At the foot end of a folding stair chair, two leg links pivot on the ends of a cross member, and this is that member. From the chair's mid-plane the pivot faces lie at 166.9 mm to each side, and each is formed by a threaded insert, made to suit the member, whose flange adds 2 mm; the links' centres run at 171 mm. A 2 mm upright plate, 300 mm wide and centred, supports the member along its underside, each link can load its end with 540 N in any direction across the axis, and 300 chairs are built a year.

The ends project past the supporting plate and carry the links, so the piece works as two short cantilevers. The lever is 171 − 150 = 21 mm, and 540 N gives 11.3 N m.

A round tube of 22 × 1.5 mm has a section modulus of 464 mm³, so the stress is about 24 MPa. S235 is ample and welds easily both to the plate and to the inserts. A solid bar would add weight for nothing and would need its ends drilled.

The length is 2 × (166.9 − 2) = 329.8 mm, which leaves room for the two insert flanges. Two square saw cuts are all the shaping it needs: no holes, bends or machining. The threads are in the inserts, because a 1.5 mm wall could not hold a pivot screw. It is powder-coated with the frame after welding.

CAD program (CadQuery, mm):

```python
"""Foot bar."""

import cadquery as cq

LUG_T = 3
NYLON_T = 2.5
LINK_OUT = NYLON_T + 0.1 + LUG_T / 2
TUBE_WALL = 1.5
LINK_D = 22
PLUG_FLANGE = 2
LEG_Y = 171
FOOT_FACE = LEG_Y - LINK_OUT


def link_tube(half):
    """A cross tube that ends in a plug at half to each side."""
    return (
        cq.Workplane("XY")
        .circle(LINK_D / 2)
        .circle(LINK_D / 2 - TUBE_WALL)
        .extrude(half - PLUG_FLANGE, both=True)
    )


def make_foot_bar():
    return link_tube(FOOT_FACE)


result = make_foot_bar()
```
